The top cover of our lift robot is a vacuum-formed ABS cap, 3 mm thick, and no screw may show on its outside. Four supports hold it, at the corners of a 180 x 456 mm rectangle; that makes 800 a year. Each stands on the aluminium top beam, which is 6 mm thick and has a 5.5 mm hole at each place, open from below. The inside of the cap's flat roof lies 123 mm above the beam. The cap comes off for service, and someone may pull on it: allow 100 N upward on one support.

The cap must show no screws, so the post is bonded to the roof from inside and screwed from under the beam. Making it of ABS too lets one solvent cement join both. It is simply 25 mm rod sawn to 123 mm, with no tool to pay for.

The 25 mm end gives 491 mm² of bond, so 100 N pulls at 0.2 MPa, and it is broad enough to stand square while the cement sets. The lower end is tapped M5, 14 mm deep. An M5 x 16 screw through the 6 mm beam engages 10 mm, two diameters, which suits a thread in plastic that is undone only for service.

CAD program (FreeCAD, mm):

```python
"""Cap post."""

import FreeCAD as App
import Part
from FreeCAD import Vector

PITCH = {3: 0.5, 4: 0.7, 5: 0.8, 6: 1, 8: 1.25, 10: 1.5}
WALL = 3
HEIGHT, BEAM_Z = 2000, 1868
CAP_POST_D = 25
BEAM_T = 6
BEAM_TOP = BEAM_Z + BEAM_T


def tapped(shape, d, mouth, end):
    """Blind threads from mouth to end, with the core drilled three pitches deeper."""
    core_d = round(d - PITCH[d] + 0.01, 1)
    thread = Part.makeCylinder(d / 2, end - mouth, Vector(0, 0, mouth))
    core = Part.makeCylinder(core_d / 2, end - mouth + 3 * PITCH[d], Vector(0, 0, mouth))
    return shape.cut(thread).cut(core)


high = HEIGHT - WALL - BEAM_TOP
post = Part.makeCylinder(CAP_POST_D / 2, high)
result = tapped(post, 5, 0, 14)
Part.show(result)
```
